This housing carries the controls and outlets of a water cabinet for a standing user. Datum: cabinet centre and floor, x forward.

It sits on a flat steel front at x 285, 390 mm wide, with an opening y ±148, z 1,020 to 1,162. Tapping screws, 4.8 mm, come from behind at y ±160, z 1,105 and 1,162. A lid behind it has its top at z 1,200 and its front edge rounded 10 mm; cover that joint against drips.

To be carried:
- a touch screen, frame 186 x 118 mm, body 166 x 100 mm and 16 mm deep
- two round 16 mm keys, 24 mm deep, pressed with 3 N
- two outlets pointing down at x 302, y ±135, with 20 mm stems and 30 mm collars

Expect water splashes, ethanol wiping and a 60 N push when the cabinet is moved. We need 400 a year.

Screw bosses, a sloping face and a lip in one shell call for injection moulding, here in ABS with a 3.5 mm wall. The head is 380 mm wide, inside the flat front, and stands out 57 mm.

The face leans back 36 mm over 180 mm, or 11°, toward the eyes of someone standing. The screen's frame covers a 171 x 103 mm window, and the keys sit beside its lower corners, 115 mm from the centre. A lip reaches 17 mm back over the lid, so drips run off in front of the joint. To let the core out, its underside stays 8.5 mm above the lid. That is too open for splashes, so a separate ABS strip, 6 mm square and 371 mm long, is glued under the lip's rear edge and leaves 2.5 mm of air.

The open rear lets the core pull straight back. Sides, floor and top lean 1° for it. Four bosses, 9.6 mm across with 3.9 mm pilot holes, point the same way. The 16.2 mm key holes and 20.5 mm outlet holes don't lie along that pull, so they are drilled afterwards.

The part in build123d (millimetres):

```python
"""Head."""

from math import radians, tan
from build123d import *

HEIGHT = 1212
FRONT = 285
FRAME_T = 2
BULK_X = 190
SHELL_X = BULK_X + FRAME_T
CAP_TOP = 1200
CAP_R = 10
HEAD_W, HEAD_T, HEAD_R, HEAD_DRAFT, HEAD_LIP = 380, 3.5, 12, 1, 268
HEAD_Z, HEAD_KNEE, HEAD_TIP, HEAD_BROW = 1014, 318, (342, 1031), 306
SHUT_OFF = 4  # lean of the step in the mould's parting
CAP_GAP = 2.5
HEAD_BOSSES, BOSS_D, PILOT = [(y, z) for y in (-160, 160) for z in (1105, 1162)], 9.6, 3.9
SCREEN_BODY = (166, 100)
SCREEN_UP = 104
KEY_HOLE = 16.2
KEY_Y = 115
KEY_UP = 45
NOZZLE_X = 302
NOZZLE_Y = 135
NOZZLE_HOLE = 20.5
X, Y, Z = Vector(1, 0, 0), Vector(0, 1, 0), Vector(0, 0, 1)


def at(point, z_dir=Z, x_dir=None):
    return Plane(origin=point, x_dir=x_dir, z_dir=z_dir).location


NOZZLE_AT = [Pos(FRONT, 0, HEAD_Z) * Rot(0, -HEAD_DRAFT, 0) * Pos(NOZZLE_X - FRONT, s * NOZZLE_Y) for s in (-1, 1)]  # the two outlets
HEAD_BROW_Z = HEIGHT - (HEAD_BROW - HEAD_LIP) * tan(radians(HEAD_DRAFT))
HEAD_FACE = Plane((HEAD_TIP[0], 0, HEAD_TIP[1]), Y, (HEAD_BROW_Z - HEAD_TIP[1], 0, HEAD_TIP[0] - HEAD_BROW))
KEY_AT = [HEAD_FACE.location * Pos(s * KEY_Y, KEY_UP) for s in (-1, 1)]


def rod(d, start, end):
    way = Vector(end) - Vector(start)
    return Solid.make_cylinder(d / 2, way.length, Plane(start, z_dir=way))


def turned(*outline):
    """A round body about z, from its (diameter, z) outline."""
    with BuildPart() as part:
        with BuildSketch(Plane.XZ):
            Polygon((0, outline[0][1]), *[(d / 2, z) for d, z in outline], (0, outline[-1][1]), align=None)
        revolve(axis=Axis.Z)
    return part.part


def cut(*solids):
    add(list(solids), mode=Mode.SUBTRACT)


def head_body(inset):
    lean, rear = tan(radians(HEAD_DRAFT)), HEAD_LIP - 2 * inset
    side = [(rear, HEAD_Z + (rear - FRONT) * lean), (HEAD_KNEE, HEAD_Z + (HEAD_KNEE - FRONT) * lean), HEAD_TIP,
            (HEAD_BROW, HEAD_BROW_Z), (rear, HEIGHT + (HEAD_LIP - rear) * lean)]
    with BuildPart() as part:
        with BuildSketch(Plane.XZ):
            Polygon(*side, align=None)
            offset(amount=-inset)
        extrude(amount=HEAD_W, both=True)
        for s in (-1, 1):
            split(bisect_by=Plane((FRONT, s * (HEAD_W / 2 - inset), 0), z_dir=(lean, s, 0)), keep=Keep.BOTTOM)
        face = part.faces().sort_by(Axis((0, 0, 0), HEAD_FACE.z_dir))[-1]
        fillet([e for e in face.edges() if abs(e.center().Y) > 1], HEAD_R - inset)
        fillet(part.faces().sort_by(Axis.Z)[-1].edges().sort_by(Axis.X)[1:], 4.5 - inset)
        if inset:  # the inside corners of floor and chin
            fillet([e for e in part.edges() if e.center().X > FRONT and e.center().Z < HEAD_TIP[1] + HEAD_R], HEAD_T / 2)
    return part.part


def head_window():
    with BuildPart() as part:
        with BuildSketch(Plane.YZ.offset(HEAD_TIP[0])), Locations((0, HEAD_FACE.from_local_coords((0, SCREEN_UP)).Z)):
            RectangleRounded(SCREEN_BODY[0] + 5, SCREEN_BODY[1] + 3, 2)
        extrude(amount=FRONT + 5 - HEAD_TIP[0], taper=1)
    return part.part


def head_seat():
    """Room for the steel front and the lid's edge, which the mould's parting follows; over the lid, the lower edges of the side walls lean"""
    top, lean = CAP_TOP + CAP_GAP, tan(radians(SHUT_OFF))
    with BuildPart() as part:
        with BuildSketch(Plane.XZ) as side:
            Polygon((SHELL_X, 0), (FRONT, 0), (FRONT, top - CAP_R * lean), (SHELL_X, top + (FRONT - CAP_R - SHELL_X) * lean), align=None)
            fillet(side.vertices().group_by(Axis.X)[-1].sort_by(Axis.Y)[-1], CAP_R)
        extrude(amount=HEAD_W, both=True)
    return part.part


def head_moulding():
    with BuildPart() as part:
        add(head_body(0))
        cut(head_body(HEAD_T), head_seat())
        for y, z in HEAD_BOSSES:
            reach = HEAD_TIP[0] - (z - HEAD_TIP[1]) * HEAD_FACE.z_dir.Z / HEAD_FACE.z_dir.X - FRONT - HEAD_T
            grow = 2 * reach * tan(radians(0.5))
            add(at((FRONT, y, z), X) * (turned((BOSS_D, 0), (BOSS_D + grow, reach + 1.5)) - turned((PILOT, 0), (PILOT - grow, reach - 1))))
        cut(head_window())
    return part.part


with BuildPart() as part:
    add(head_moulding())
    cut(*[p * rod(d, -Z * 5, Z * 5) for d, places in ((KEY_HOLE, KEY_AT), (NOZZLE_HOLE, NOZZLE_AT)) for p in places])

result = part.part
```
